- Connects each end of a mower's tubular front bumper to a foot on the chassis. 1,000 a year, left and right.
- Origin: the corner where the bumper leg's axis meets a level axis running rearward. The two are square to each other; the leg leans 29° inward from upright.
- Bumper tube: 34.925 mm outside, 2 mm wall. It ends 67 mm up the leg.
- Foot: a flat plate 17.5 mm below the level axis, reaching from 21 to 83 mm behind the corner.
- A chassis tube begins 87 mm behind the corner and must not be touched.
- Load: 1,660 N rearward on each side, at the bumper's top bar, 128 mm up the leg.
- Knocks from trunks and stones; wet storage.

The elbow carries on the bumper's line, so it uses the same tube, 34.925 × 2 mm in S235. The ends match for a butt weld all round.

A single 90° bend of 56 mm radius turns the leg to the rear. It leaves 11 mm straight at the bumper's end, for a square joint, and 29 mm at the other end, of which 27 mm lies along the foot. The rear leg is 85 mm long and stops 2 mm short of the chassis tube.

The worst bending is at the foot: 1,660 N × 128 mm = 212 N·m. The tube's section modulus is 1,611 mm³, so the stress is 132 MPa, under the 235 MPa yield.

The inward lean comes from how the elbow is set in the welding jig, not from a second bend. One piece therefore serves both sides.

The model, in CadQuery:

```python
"""Guard elbow, drawn lying flat: from the corner at the origin, the bumper's leg runs along +x and the rear leg along +y."""

import cadquery as cq

FRAME_Y = (-464, 400)
GUARD_D = 34.925
GUARD_Y = -551
ELBOW_BEND = 56
ROUND_WALL = 2
ELBOW = [(ELBOW_BEND + 11, 0), (0, 0), (0, FRAME_Y[0] - 2 - GUARD_Y)]  # the guard's ends are welded on, since the bender can't clamp between bends so close


def make_guard_elbow():
    """A round tube along a line with a rounded corner."""
    path = (
        cq.Workplane("XY")
        .moveTo(*ELBOW[0])
        .lineTo(ELBOW_BEND, 0)
        .tangentArcPoint((0, ELBOW_BEND), relative=False)
        .lineTo(*ELBOW[-1])
    )
    return (
        cq.Workplane("YZ", origin=(*ELBOW[0], 0))
        .circle(GUARD_D / 2)
        .circle(GUARD_D / 2 - ROUND_WALL)
        .sweep(path)
    )


result = make_guard_elbow()
```
